- Sits between a screwed gland piece and the rubber ring that it squeezes round a motor cable, so that tightening does not twist the rubber or the cable.
- Cable: 7.6 mm across.
- Rubber ring: 7.6 mm inside, 10 mm outside, squeezed from 4 to 3 mm.
- The washer lies in a 10 mm bore, and goes in through an M11 × 1 thread.
- The gland piece presses on it with a flat face that has an 8 mm hole.
- One place meets cleaning water; the other lies behind a rubber ring.
- Two per motor, 8,000 a year.

The rubber must not creep past the washer, so the gaps are small. The bore is 8 mm, 0.2 mm clear of the cable all round. The outside is 9.8 mm, which leaves 0.1 mm to the 10 mm bore and still passes the thread.

It is 0.5 mm thick. The gland's flat face backs nearly all of it, so it hardly bends.

Cleaning water reaches one of the two places, so I use stainless steel for both and keep a single part. Grade 303 cuts cleanly. The washers are turned from bar and parted off, with no stamping tool to pay for. Tumbling takes off the burrs, which would otherwise cut the rubber or drag it round, and passivation follows.

CAD program (build123d, mm):

```python
"""Gland washer."""

from build123d import *

GLAND_BORE = 8
WASHER_D = 9.8
WASHER_T = 0.5


def section(points):
    """Half section of a round piece from (diameter, z) or (diameter, z, corner radius)."""
    with BuildSketch(Plane.XZ) as half:
        Polygon(*[(d / 2, z) for d, z, *_ in points], align=None)
        for d, z, *radius in points:
            if radius:
                fillet(half.vertices().sort_by_distance((d / 2, z, 0))[0], radius[0])
    return half.sketch.face()


def turned(points):
    with BuildPart() as piece:
        revolve(section(points), Axis.Z)
    return piece.part


bore = GLAND_BORE
d = WASHER_D
length = WASHER_T

result = turned([(bore, 0), (d, 0), (d, length), (bore, length)])
```
